This part holds a satellite receiver's flat arm out from a multicopter's hub. Distances run outward from the hub's centre, along the arm. It fixes to the underside of the hub plate with two M3 screws at 181 mm, 10 mm to either side of the line. The arm lies on top of the part, 15.1 mm below the plate's underside, with M3 screws on the line at 235 and 262 mm. A thin cover slopes up to the plate at about 191 mm; its opening there is 12 mm deep and reaches at least 20 mm to each side. Arm and receiver weigh about 65 g and see 3 g in a landing, plus the odd knock. Each year takes 200, in spray mist.

The two mounting faces are parallel but at different heights, so the part is a strip bent to a step. Laser cutting and two 90 degree bends make it, where a milled block would waste most of its metal. The 5052-H32 sheet folds at a 2 mm inside radius and resists the mist once anodised.

The step stands at 207 mm, outside the cover, so only the flat upper end has to pass the shallow opening. The strip is 36 mm wide, which leaves 2 mm on the tighter side of the opening and 8 mm from the screws' centres to the edges.

The landing load is about 2 N, some 0.4 N m at the very most, which 1.9 mm sheet carries at under 25 MPa. The rest is for knocks. The tongue ends at 275 mm, 13 mm past the last screw, with its corners rounded to 8 mm.

The model, in build123d:

```python
"""Stalk bracket. x runs outward from the hub's centre; z = 0 is the underside of the upper end, 1.9 mm below the hub plate's underside."""

import math
from build123d import *

CLEAR = {3: 3.4, 4: 4.5, 5: 5.3}  # clearance holes
SPAR_H = 33
SHIM_T = 1.52
SIDE_Z = 498  # middle of the rotor arms under the hub plate; like PLATE_LOW and STALK_Z, a height above the ground
PLATE_LOW = SIDE_Z + SPAR_H / 2 + SHIM_T
STALK_Z, STALK_W, STALK_T, STALK_R = 499, 36, 1.9, 2
STALK_IN, STALK_STEP, STALK_OUT = 172, 207, 275
STALK_SCREWS, PADDLE_SCREWS = [(181, -10), (181, 10)], (235, 262)


def bend(edge, s0, s1, angle, t, r):
    """A bend on a sheet's edge (x along the edge, y off the sheet, metal from z = 0 to t), and the plane of the flange after it."""
    pivot = Pos(0, 0, t + r if angle > 0 else -r)
    with BuildPart() as arc:
        with BuildSketch(Plane.XZ):
            with Locations((s0, 0)):
                Rectangle(s1 - s0, t, align=(Align.MIN, Align.MIN))
        revolve(axis=Axis(pivot.position, (math.copysign(1, angle), 0, 0)), revolution_arc=abs(angle))
    return edge.location * arc.part, Plane(edge.location * pivot * Rot(angle, 0, 0) * pivot.inverse())


def flange(plane, corners, t):
    with BuildPart() as wall:
        with BuildSketch(plane):
            Polygon(*corners, align=None)
        extrude(amount=t, dir=plane.z_dir)
    return wall.part


def oblong(s0, s1, length):
    return [(s0, 0), (s1, 0), (s1, length), (s0, length)]


def rim(heading, distance, z=0):
    """The edge of a flat sheet that looks toward that heading."""
    return Plane(Rot(0, 0, heading - 90) * Pos(0, distance, z))


t, r = STALK_T, STALK_R
drop = PLATE_LOW - STALK_Z - 2 * (t + r)
with BuildPart() as bracket:
    with Locations((STALK_IN, 0)):
        Box(STALK_STEP - STALK_IN - r, STALK_W, t, align=(Align.MIN, Align.CENTER, Align.MIN))
    arc, web = bend(rim(0, STALK_STEP - r), -STALK_W / 2, STALK_W / 2, -90, t, r)
    add([arc, flange(web, oblong(-STALK_W / 2, STALK_W / 2, drop), t)])
    arc, tongue = bend(Plane(web.location * Pos(0, drop, 0)), -STALK_W / 2, STALK_W / 2, 90, t, r)
    add([arc, flange(tongue, oblong(-STALK_W / 2, STALK_W / 2, STALK_OUT - STALK_STEP - t - r), t)])
    fillet(bracket.edges().filter_by(Axis.Z).group_by(Axis.X)[-1], 8)
    with Locations(*STALK_SCREWS, *[(x, 0) for x in PADDLE_SCREWS]):
        Hole(CLEAR[3] / 2)

result = bracket.part
```
